The weedkiller on a lawn robot travels in a small round jar that the user pulls out with one hand, fills at a tap and pushes back. Design what holds it on the deck. Heights are from the jar's base; the origin is its axis.

- Jar: 52 mm in diameter, smooth, with a screw cap from 24 mm up. Full, it weighs 64 g.
- Deck: flat plywood; M3 bolts at x ±33, y 0.
- The deck's edge is at y 29.5 and a battery at y -29.5.
- Jolts of up to three times the jar's weight must not lift it out.
- No tools and no loose parts for the user. Wet hands, spilled weedkiller, hundreds of refills.
- One a year.

Pulling the jar out hundreds of times calls for springs that don't tire, and here they can be part of the cup. Three jaws, 8 mm wide, are cut free from its wall by 1.2 mm slits down to the floor. Each has a small pad that stands 1 mm inside the jar's surface, sloped above and below so that the jar slides in and out.

The jaws are 1.6 mm thick and bend over about 12.7 mm. The strain is 1.5 × 1.6 × 1 / 12.7² = 1.5 %, which PA12 bears. They press with roughly 6.7 N each, so with a friction of 0.3 they hold about 6 N while they are new. The jar keeps them bent day and night, and PA12 held like that loses about half its force in time. Pads that stood only 0.4 mm inside would then hold 1.2 N, which is 0.7 N too little for the 1.9 N of a jolt; these still hold 3 N. This has to be tested wet, after the jar has stood in the cup for some weeks. The jaws stand upright and bend across the layers, where a filament print could split; powder-printed nylon holds together there.

The cup is 18 mm high and stays below the cap. At 55.8 mm across it just fits between battery and deck edge, so both 3 mm ears lie along x.

The model, in build123d:

```python
"""Tank clip. A cup with three springy jaws, drawn a little closer than the jar.

Origin on the deck, in the jar's axis; the jar's base is at z 1.6, on the cup's floor.
"""

from build123d import *

BASE = (Align.CENTER, Align.CENTER, Align.MIN)
SIDES = (-1, 1)
M3_CLEAR = 3.4
PLAY = 0.3  # between the jar and the cup's wall, all round
LEAD_IN = 0.5
HOSE_HOLES = [(56, 60.5), (-45, -28)]
TANK_X = 100
TANK_Y = HOSE_HOLES[0][1]
TANK_D = 52
CUP_H, CUP_WALL, CUP_FLOOR, CUP_EAR = 18, 1.6, 1.6, 3
JAWS, JAW_W, JAW_SLIT, JAW_GRIP = 3, 8, 1.2, 1  # the grip allows for jaws that lose half their force
CUP_SCREWS = [(TANK_X + s * 33, TANK_Y) for s in SIDES]


def section(*points, plane=Plane.XZ):
    """A closed outline; on the XZ plane its points are (radius, z) of a round piece."""
    with BuildSketch(plane) as outline:
        with BuildLine():
            Polyline(*points, close=True)
        make_face()
    return outline.sketch


def shifted(points, x, y=0):
    """Places on the rover, as seen from a piece whose origin is at x, y."""
    return [(px - x, py - y) for px, py in points]


bore = TANK_D / 2 + PLAY
with BuildPart() as cup:
    with BuildSketch():
        SlotCenterToCenter(CUP_SCREWS[1][0] - CUP_SCREWS[0][0], 10)
        with Locations(*shifted(CUP_SCREWS, TANK_X, TANK_Y)):
            Circle(M3_CLEAR / 2, mode=Mode.SUBTRACT)
    extrude(amount=CUP_EAR)
    revolve(section((0, 0), (bore + CUP_WALL, 0), (bore + CUP_WALL, CUP_H), (0, CUP_H)))
    revolve(section((0, CUP_FLOOR), (bore, CUP_FLOOR), (bore, CUP_H - LEAD_IN), (bore + LEAD_IN, CUP_H), (0, CUP_H)), mode=Mode.SUBTRACT)
    with Locations((0, 0, CUP_FLOOR)):
        with PolarLocations(bore, JAWS, 90):
            with GridLocations(1, JAW_W + JAW_SLIT, 1, 2):
                Box(4 * CUP_WALL, JAW_SLIT, CUP_H, align=BASE, mode=Mode.SUBTRACT)
    with BuildPart(mode=Mode.PRIVATE) as pad:
        extrude(section((0.4, CUP_H - 7), (0.4, CUP_H - 0.6), (-PLAY - JAW_GRIP, CUP_H - 3), (-PLAY - JAW_GRIP, CUP_H - 4.5)), JAW_W / 4, both=True)
    with PolarLocations(bore, JAWS, 90):
        add(pad.part)

result = cup.part
```
